Technicians rest their hands on this top panel of a bench station, and hot wax gets spilt on it. From the middle of its front edge, two lids 185 x 257 x 6 mm are centred at x ±192, y 187.5; they rest 5.5 mm below the top face and are lifted out up and forward, 24° from vertical, to avoid an overhang. A hot plate 156 mm square, flush with the top, is centred at y 200 and mustn't touch. Sponge gaskets press up along these openings with 0.23 N/mm, and stiffening ribs run beneath at x ±88. A wall stands on it at y 330 with three tabs 20 x 1.5 mm at x 0 and ±190. The base's rim, 610 x 535 mm, sits 5 mm in from the front. Behind the wall come a circuit board (four posts, 132 x 54 mm, about x 180, y 390), a power supply (two M3 screws 55 mm apart about x 160, y 490) and a 20 mm cable bushing at x 75, y 425. Yearly need: 300.

One sheet of 1.5 mm steel, laser cut, holds every position in one set-up; four folded skirts then stiffen it. Powder coat takes the wiping.

The panel is 622 x 545 mm with skirts 15 mm high. They hang outside the base's rim, so wax running over the edge drips clear of the joint. Folding alone would leave each top corner open by 3 x 3 mm, with sharp points where hands rest, so the four corners are TIG welded shut and ground to the folds' own outer radius of 3 mm before coating. Where two skirts merely butt, that grinding would leave 0.9 mm of metal; the weld therefore fills the inside of the corner to a radius of 1.5 mm, which keeps the sheet's full 1.5 mm.

The lid openings are 187.5 x 262 mm. The length is set by the lifting path: while the lid rises 5.5 mm it moves forward 5.5 x tan 24° = 2.45 mm, and the opening leaves 2.5 mm at that end. The plate's opening is 158 mm square, which keeps 1 mm of air all round the hot metal.

Between plate and lid only 19 mm of sheet remains. That is why the ribs lie under these strips and take the gaskets' push. Slots of 20.2 x 1.7 mm locate the wall's tabs with 0.2 mm of play.

The model, in OpenSCAD:

```openscad
// Deck. x and y run from the middle of the front edge, z from the bench: the top face lies at z = 115.

$fn = 96;

T = 1.5;
DECK_W = 622;
DECK_D = 545;
DECK_Z = 115;
SKIRT = 15;
COLUMN_Y = 330;
TAB = 20;
TAB_PLAY = 0.2;
TAB_XS = [-190, 0, 190];
STANDOFF_HOLE = 4.2;
WELL_X = 192;
WELL_Y = 187.5;
WELL_LID_W = 185;
WELL_LID_D = 257;
WELL_MOUTH = [WELL_LID_W + 2.5, WELL_LID_D + 5];
PLATE_Y = 200;
PLATE_W = 156;
POWER_AT = [180, 390];
POWER_HOLES = [132, 54, 2, 2];
SUPPLY_AT = [160, 490];
SUPPLY_HOLES = [55, 0, 2, 1];
GROMMET_AT = [75, 425];
GROMMET_D = 20;
eps = 0.01;

// A rectangle standing on the x axis, its two lower corners rounded.
module round_bottomed(wide, high, r) {
    hull() {
        for (x = [-wide / 2 + r, wide / 2 - r])
            translate([x, r]) circle(r);
        translate([-wide / 2, r]) square([wide, high - r]);
    }
}

// A box standing on z = 0, its lower and upright edges rounded.
module round_box(wide, deep, high, r) {
    hull()
        grid(wide - 2 * r, deep - 2 * r, 2, 2)
            rotate_extrude() intersection() {
                round_bottomed(2 * r, high, r);
                square([r, high]);
            }
}

// Four walls folded up from a floor, the corners welded shut and ground to the folds' radius.
module tray(wide, deep, high) {
    difference() {
        round_box(wide, deep, high, 2 * T);
        translate([0, 0, T])
            round_box(wide - 2 * T, deep - 2 * T, high - T + eps, T);
    }
}

// Copies of the children on a centred grid.
module grid(dx, dy, nx, ny) {
    for (i = [0 : nx - 1], j = [0 : ny - 1])
        translate([(i - (nx - 1) / 2) * dx, (j - (ny - 1) / 2) * dy]) children();
}

module rounded_rectangle(size, r) {
    offset(r) square([size[0] - 2 * r, size[1] - 2 * r], center = true);
}

module openings() {
    for (x = [-WELL_X, WELL_X])
        translate([x, WELL_Y]) rounded_rectangle(WELL_MOUTH, 3);
    translate([0, PLATE_Y]) rounded_rectangle([PLATE_W + 2, PLATE_W + 2], 2);
    translate(POWER_AT)
        grid(POWER_HOLES[0], POWER_HOLES[1], POWER_HOLES[2], POWER_HOLES[3])
            circle(d = STANDOFF_HOLE);
    translate(SUPPLY_AT)
        grid(SUPPLY_HOLES[0], SUPPLY_HOLES[1], SUPPLY_HOLES[2], SUPPLY_HOLES[3])
            circle(1.75);
    translate(GROMMET_AT) circle(d = GROMMET_D);
    for (x = TAB_XS)
        translate([x, COLUMN_Y + T / 2])
            square([TAB + TAB_PLAY, T + TAB_PLAY], center = true);
}

module deck() {
    difference() {
        translate([0, DECK_D / 2, DECK_Z]) rotate([180, 0, 0])
            tray(DECK_W, DECK_D, SKIRT);
        translate([0, 0, DECK_Z - T - eps])
            linear_extrude(T + 2 * eps) openings();
    }
}

deck();
```
